The barrel is the threaded body of an M12 inductive sensor. Positions run back from the sensing face.

- Two M12 x 1 nuts, each 3.5 mm thick, clamp a bracket of up to 4 mm anywhere over a 25 mm setting range. The bracket hole is 12.2 mm or more.
- Clamping pulls the body with 3.5 kN between the nuts and twists it with 5.2 N m.
- A face cup stops on the front end at 0.6 mm. Its tail is 9.3 mm across, with a 9.48 mm bead at 7.6 to 8.4 mm that needs 0.08 mm of interference.
- An end cap stops on the rear end at 48 mm. Its 9.48 mm plug reaches in 3 mm and needs the same interference.
- A 5.8 mm wide label goes behind the thread, below the nuts' 10.9 mm thread bore.
- The body screens an 800 kHz field sideways and resists coolant.
- 100,000 a year.

The two press fits set one straight bore of 9.4 mm. What remains is a thin wall, so the thread root decides the strength. At a root of about 10.7 mm the section is 20.5 mm², and 3.5 kN gives 171 MPa. With the twist it is about 195 MPa, against a yield of about 310 MPa for half-hard brass C360. The squeeze of the nuts' flanks comes on top, so a torque test must confirm it.

Brass also screens well: its skin depth at 800 kHz is about 0.15 mm. It is turned from tube, which saves boring out a bar, and nickel plated against coolant and seizing.

The thread runs from 0.6 to 42 mm. Its 40.1 mm between chamfers, less two nuts and the bracket, leaves 29.1 mm of setting. The plain band behind is 10.6 mm across and 6 mm long, and takes the label. At each end the bore opens by 0.1 mm a side over 0.3 mm, to lead in the cup and the plug.

The model, in FreeCAD:

```python
"""Barrel."""

import FreeCAD as App
import Part
from FreeCAD import Vector

THREAD_D = 12
THREAD_END = 42
THREAD_CHAMFER = 0.6
BAND_D = 10.6
BARREL_END = 48
BORE_D, LEAD_IN = 9.4, 0.1
RIM_T = 0.6

band, crest, bore = BAND_D / 2, THREAD_D / 2, BORE_D / 2
points = [
    Vector(bore + LEAD_IN, 0, RIM_T),
    Vector(crest - THREAD_CHAMFER, 0, RIM_T),
    Vector(crest, 0, RIM_T + THREAD_CHAMFER),
    Vector(crest, 0, THREAD_END - (crest - band)),
    Vector(band, 0, THREAD_END),
    Vector(band, 0, BARREL_END),
    Vector(bore + LEAD_IN, 0, BARREL_END),
    Vector(bore, 0, BARREL_END - 3 * LEAD_IN),
    Vector(bore, 0, RIM_T + 3 * LEAD_IN),
]
profile = Part.Face(Part.makePolygon(points + points[:1]))
barrel = profile.revolve(Vector(0, 0, 0), Vector(0, 0, 1), 360)

result = barrel
Part.show(result)
```
